- Joins a prosthetic hand to its bending wrist, and gives the lock something to hold.
- Origin on the bending axis; x toward the fingers, y to the thumb side, z out of the back.
- Fits between lugs 31.2 mm apart, on a 5 mm axle in two bushes of 7 × 4 mm.
- Two lock teeth, 1.76 thick with the first 1.2 mm at the −y end tapered, point at the axis from behind and end at radius 16.2. They span y −15.5 to −11.3 and 6.7 to 10.9; to unlock, they slide 4.2 to 4.5 mm toward +y.
- Travel 75° toward the palm and 45° back, in steps of at most 20°. Stop plates lie at x −17.2, from 7 mm above and below the axis outward.
- Hand chassis: face at x 13.5, z −8 to 9, M4 threads at y 1.5, z −4.2 and 5.2.
- Between the teeth: a spring coil of 18 mm outside diameter, with a 2 mm leg along x at y −5.2, z 8; a 4.2 mm grommet at y −8.2, z 5.2.
- Load 2.5 Nm. 300 a year.

The lock teeth slide sideways, so the rotor needs metal where they lock and air where they rest. Two 4 mm cheeks, at y −15.55 to −11.55 and 6.8 to 10.8, do that. Beyond the second, only a 10 mm hub runs on to the lug.

Each cheek has nine notches 15° apart, 1.8 mm wide, in an 18 mm radius. The load is 2.5 Nm / 16.2 mm, about 154 N. Past their taper, the two teeth bear on about 2.8 × 1.8 mm each, which is 15 MPa. The part is milled from 7075-T6 and hard anodised against wear. All sizes hold after coating: a 50 µm coat grows about 25 µm on each face, which would use up the teeth's 0.04 mm play, so notches and bush bores are cut 0.05 mm over size first.

Shoulders at 75° and 45° land on the stop plates, so the notches don't end the travel.

A 4 mm bridge carries the chassis with two sunk M4 screws. Two lips, 0.12 mm clear above and below, lead it onto its seat. The 18.35 mm between the cheeks holds the spring and lets the wires cross near the axle.

The part in FreeCAD (millimetres):

```python
"""Wrist rotor."""

import math
import FreeCAD as App
import Part
from FreeCAD import Vector


def sin(degrees):
    return math.sin(math.radians(degrees))


def cos(degrees):
    return math.cos(math.radians(degrees))


def polar(r, degrees):
    return (r * cos(degrees), r * sin(degrees))


SLIDE = 0.1
CLEAR = {2: 2.2, 2.5: 2.7, 3: 3.2, 4: 4.5}
SUNK_HEAD = 2.24
WRIST_EXTENSION = 15
BASE_TOP = -18.2
WIRE_WAY = 4.2
LUG_X = (15.6, 20.6)
AXLE_BUSH = 7
TOOTH = 1.8
GUIDE_THICK = 1
FLEXION, EXTENSION, NOTCH_STEP, NOTCH_RADIUS, SHOULDER = 75, 45, 15, 16.2, 11.5
ROTOR_RADIUS, ROTOR_HALF, CHEEK = 18, LUG_X[0] - SLIDE / 2, 4  # LUG_X lies along y
ROTOR_CHEEKS, BRIDGE_X, BRIDGE_LIP, LIP_ROOM = [(-ROTOR_HALF, CHEEK - ROTOR_HALF), (6.8, 6.8 + CHEEK)], (9.5, 13.5), (1, 2.5), 0.12
NECK_SCREWS = [(1.5, -4.2), (1.5, 5.2)]
NECK_TOP = 9
ROTOR_WIRE_HOLE = (-8.2, 5.2)
COIL_WIRE = 2
COIL_RADIUS = 8
COIL_PITCH = 2.15
COIL_TURNS = 5
COIL_END = 5.5
LEG_HOLE = COIL_WIRE + 0.4
COIL_WRAP = 360 * COIL_TURNS - WRIST_EXTENSION
COIL_START = COIL_END - COIL_PITCH * COIL_WRAP / 360
CHASSIS_Z = (-8, 2.5)
ACROSS = Vector(0, 1, 0)
ALONG = Vector(1, 0, 0)


def bore(d, x0, x1, at):
    """A round hole along x at a (y, z) place."""
    return Part.makeCylinder(d / 2, x1 - x0, Vector(x0, *at), ALONG)


def countersink(size, x, at):
    """The seat of an ISO 10642 head in a face at x, narrowing along +x."""
    r = SUNK_HEAD * size / 2
    return Part.makeCone(r, size / 4, r - size / 4, Vector(x, *at), ALONG)


def block(x0, x1, y0, y1, z0, z1):
    return Part.makeBox(x1 - x0, y1 - y0, z1 - z0, Vector(x0, y0, z0))


def stop(angle, z):
    """A corner of the two shoulders that land on the stop plates."""
    x = BASE_TOP + GUIDE_THICK
    return (x * cos(angle) - z * sin(angle), x * sin(angle) + z * cos(angle))


(near, gap_near), (gap_far, far) = ROTOR_CHEEKS
front, low, top = BRIDGE_X[1] + BRIDGE_LIP[0], CHASSIS_Z[0] - BRIDGE_LIP[1], NECK_TOP + BRIDGE_LIP[1]
width = Vector(0, far - near, 0)

disc = Part.makeCylinder(ROTOR_RADIUS, far - near, Vector(0, near, 0), ACROSS)
disc = disc.cut(block(BRIDGE_X[0], 25, -25, 25, -25, 25))
points = [(front, top), polar(ROTOR_RADIUS + 1, 65), stop(-EXTENSION, SHOULDER), stop(-EXTENSION, 2),
          stop(FLEXION, -2), stop(FLEXION, -SHOULDER), (front, low)]
corners = [Vector(x, near, z) for x, z in points]
body = Part.Face(Part.makePolygon(corners + corners[:1])).extrude(width)
rotor = disc.fuse(body).removeSplitter()

# notches around the rim, round at the inner end
inner, outer, half = NOTCH_RADIUS, NOTCH_RADIUS + 4, TOOTH / 2
a, b = Vector(inner, near, half), Vector(inner, near, -half)
c, d = Vector(outer, near, -half), Vector(outer, near, half)
notch = Part.Face(Part.Wire([
    Part.Arc(a, Vector(inner - half, near, 0), b).toShape(),
    Part.LineSegment(b, c).toShape(),
    Part.LineSegment(c, d).toShape(),
    Part.LineSegment(d, a).toShape(),
])).extrude(width)
count = (FLEXION + EXTENSION) // NOTCH_STEP + 1
rotor = rotor.cut([notch.rotated(Vector(0, 0, 0), Vector(0, -1, 0), 180 - EXTENSION + i * NOTCH_STEP)
                   for i in range(count)])

rotor = rotor.fuse(Part.makeCylinder(5, ROTOR_HALF - far, Vector(0, far, 0), ACROSS)).removeSplitter()
rotor = rotor.cut(block(-25, BRIDGE_X[0], gap_near, gap_far, -25, 25))
rotor = rotor.cut(block(BRIDGE_X[1], 25, -25, 25, CHASSIS_Z[0] - LIP_ROOM, NECK_TOP + LIP_ROOM))  # two lips lead the chassis onto its seat
rotor = rotor.cut(Part.makeCylinder(AXLE_BUSH / 2, 40, Vector(0, -20, 0), ACROSS))
rotor = rotor.cut(bore(WIRE_WAY, *BRIDGE_X, ROTOR_WIRE_HOLE))
rotor = rotor.cut(bore(LEG_HOLE, BRIDGE_X[0], front, (COIL_START, COIL_RADIUS)))
for at in NECK_SCREWS:
    rotor = rotor.cut(bore(CLEAR[4], *BRIDGE_X, at))
    rotor = rotor.cut(countersink(4, BRIDGE_X[0], at))

result = rotor.removeSplitter()
Part.show(result)
```
